A poolside supply box needs somewhere to stow its mains lead: 2 m of rubber cord, 8.5 mm thick. Please design the holder for it.

It mounts on the box's flat vertical side, which is 265 mm high. Two M4 screws with button heads, 7.6 mm across, pass through the wall 49.5 mm above and below mid-height, with nuts inside. A rocker switch stands beside this line, its frame starting 13.5 mm away, so stay clear of it. The holder may stand out up to 45 mm from the wall and shouldn't pass the box's top or bottom.

Users wind the cord on by hand, often wet, and may tug it with 20 N at the holder's tips. It sees sun, rain and chlorinated splashes.

The cord is wound lengthwise, so the part is one flat profile with a horn at each end. Seen from the side, a bar lies on the wall and two arms carry horns that point up and down. That shape cuts directly from 8 mm acetal sheet. The two screw holes are drilled afterwards, through the sheet's edge. The edges of arms and horns are rounded by 1 mm, since the cord and wet hands bear on them; left square from the cutter, they would chafe both. The bar between the arms stays square: rounded, it would leave the 7.6 mm screw heads a flat only 6 mm wide.

Eight millimetres is enough for the 7.6 mm screw heads, and keeps the part clear of the switch. Between wall and horn there are 28 mm, room for three cords side by side. The horns rise 40 mm past the arms, so a second layer stays on too. One turn takes about 0.4 m, so 2 m make five turns. The last two lie in the second layer, which even when pulled tight reaches 4 + 2 x 8.5 = 21 mm to each side, and so at least 7.5 mm over the switch's frame. Wound loosely, the stiff cord bows out further, and the first layer covers the frame too. The box's designer is therefore asked for a label, 25 mm wide and 40 mm high, on the switch's far side. It tells users to wind the whole lead off before they plug it in.

A 20 N tug at a tip bends the 3.7 x 8 mm left beside a screw hole with 1.5 N m, or 37 MPa; at 40 N acetal would yield. It hardly takes up water, and splashes from the pool do it little harm. Sun makes plain acetal chalk and crack, so the sheet must be a black, UV-stabilised copolymer. The whole part is 245 mm long and stands out 36 mm.

The part in OpenSCAD (millimetres):

```openscad
// Cleat. Two horns for the mains lead; x runs out from the box's side, and y up from its mid-height.

$fn = 96;
eps = 0.01;

BOX_Z = [447, 712];
CLEAT_T = 8;
CLEAT_EDGE = 1; // rounding where the cord and wet hands bear
CLEAT_SCREWS_Z = [530, 629];
BAR_L = 108; // the square part of the bar, past both screw heads

BOX_MID = (BOX_Z[0] + BOX_Z[1]) / 2;
BOX_H = BOX_Z[1] - BOX_Z[0];

top = BOX_H / 2 - 10;
horn = 36;
bar = 8;
// (x, y, corner radius), clockwise from the wall
half = [
    [0, top - 40],
    [28, top - 40, 4],
    [28, top, 3],
    [horn, top, 3],
    [horn, top - 54, 10],
    [bar, top - 60, 10],
    [bar, BAR_L / 2 - eps]
];

function xy(c) = [c[0], c[1]];
function unit(a) = [cos(a), sin(a)];

// The arc at corner c of a clockwise outline, between corners a and b, with the outline drawn in by inset.
function corner(a, c, b, inset) =
    let (
        u = xy(c) - xy(a),
        v = xy(b) - xy(c),
        turn = atan2(cross(u, v), u * v),
        start = atan2(u[1], u[0]) + 90,
        n1 = unit(start),
        n2 = unit(start + turn),
        r = turn < 0 ? c[2] : -c[2],
        centre = xy(c) - r * (n1 + n2) / (1 + n1 * n2),
        steps = $fn / 4
    )
    [for (i = [0 : steps]) centre + (r - inset) * unit(start + turn * i / steps)];

// One horn's outline, drawn in everywhere but on the wall.
function outline(inset) = [
    [0, half[0][1] - inset],
    for (i = [1 : len(half) - 2]) each corner(half[i - 1], half[i], half[i + 1], inset),
    [bar - inset, BAR_L / 2 - eps],
    [0, BAR_L / 2 - eps]
];

module rounded_horn() {
    steps = 10;
    flat = CLEAT_T / 2 - CLEAT_EDGE;
    // (inset, z) up the rounded edge
    levels = [
        for (side = [-1, 1], i = [0 : steps])
            let (a = (side < 0 ? i - steps : i) * 90 / steps)
            [CLEAT_EDGE * (1 - cos(a)), side * flat + CLEAT_EDGE * sin(a)]
    ];
    n = len(outline(0));
    last = len(levels) - 1;

    polyhedron(
        points = [for (l = levels, p = outline(l[0])) [p[0], p[1], l[1]]],
        faces = [
            [for (i = [n - 1 : -1 : 0]) i],
            [for (i = [0 : n - 1]) last * n + i],
            for (k = [0 : last - 1], i = [0 : n - 1])
                let (j = (i + 1) % n, lo = k * n, hi = lo + n)
                each [[lo + i, lo + j, hi + j], [lo + i, hi + j, hi + i]]
        ],
        convexity = 6
    );
}

difference() {
    union() {
        rounded_horn();
        mirror([0, 1, 0]) rounded_horn();
        // the bar is square between the horns
        translate([0, -BAR_L / 2, -CLEAT_T / 2]) cube([bar, BAR_L, CLEAT_T]);
    }
    for (z = CLEAT_SCREWS_Z)
        translate([-eps, z - BOX_MID, 0])
            rotate([0, 90, 0])
                cylinder(d = 4.3, h = 10);
}
```
